On a tracked mower, a rolled box-tube arch, 40 mm wide, 20 mm deep and 2 mm in wall, stiffens the top of each side plate; this piece carries that edge on to the control box and holds a hood hinge. From the arch's top rear corner as datum, the plate's edge falls at 35 degrees to an upright plane 69 mm behind, while the arch ends square to its own slope of 15.5 degrees. The hinge's 36 mm long foot is welded underneath and brings up to 300 N, 55 mm inboard of the plate; the machine works outdoors, and 1,000 pieces are needed a year.

The piece has to continue a tube and resist a load that hangs beside the plate, so I use the same section: 40 x 20 x 2 box tube in S235. A flat strip would twist under the hinge. The closed tube sees 300 N × 55 mm = 16.5 N m, or 16,500 / (2 × 684 × 2) = 6 N/mm² in shear.

It's sawn from stock with two mitres and nothing else. The arch's end is square, so the tail takes the whole change of slope, 35 − 15.5 = 19.5 degrees, in its front cut. The rear cut is 35 degrees, which makes that end upright against the box. The length along the middle is 88 mm. The top faces meet flush; below, the slanted cut is 21.2 mm deep against the arch's 20, which leaves a small ledge for the weld. The underside is 91 mm long and flat, enough for the hinge's foot. It's welded and then coated with the frame.

The model, in CadQuery:

```python
"""Arch tail. It is drawn level, its top toward +z and its rear toward +y; the origin is the middle of the front cut, 10.6 mm down the arch's end from the datum."""

from math import cos, radians, sin, tan
import cadquery as cq


def polar(centre, radius, angle):
    return centre[0] + radius * cos(radians(angle)), centre[1] + radius * sin(radians(angle))


HOOD_CENTRE, ARCH_RADIUS = (112, -222), 818.5
ARCH_TO = 74.5
ARCH_W, ARCH_H, ARCH_WALL = 40, 20, 2
ARCH_REAR = polar(HOOD_CENTRE, ARCH_RADIUS, ARCH_TO)
TAIL_SLOPE = 35
BOX_FRONT = 400


def box_tube(w, h, wall, length):
    outer = cq.Workplane("XY").box(w, length, h).edges("|Y").fillet(1.5 * wall)
    inner = cq.Workplane("XY").box(w - 2 * wall, length, h - 2 * wall).edges("|Y").fillet(0.5 * wall)
    return outer.cut(inner)


TAIL_MITRE = TAIL_SLOPE - (90 - ARCH_TO)
TAIL_START = polar(ARCH_REAR, ARCH_H / 2 / cos(radians(TAIL_MITRE)), ARCH_TO + 180)
TAIL_LONG = (BOX_FRONT - TAIL_START[0]) / cos(radians(TAIL_SLOPE))


def make_arch_tail():
    # side view between the two mitre cuts, taller and wider than the tube
    front = ARCH_H * tan(radians(TAIL_MITRE))
    rear = ARCH_H * tan(radians(TAIL_SLOPE))
    side = (
        cq.Workplane("YZ", origin=(-ARCH_W, 0, 0))
        .polyline([
            (front, -ARCH_H),
            (TAIL_LONG + rear, -ARCH_H),
            (TAIL_LONG - rear, ARCH_H),
            (-front, ARCH_H),
        ])
        .close()
        .extrude(2 * ARCH_W)
    )
    return box_tube(ARCH_W, ARCH_H, ARCH_WALL, 4 * TAIL_LONG).intersect(side)


result = make_arch_tail()
```
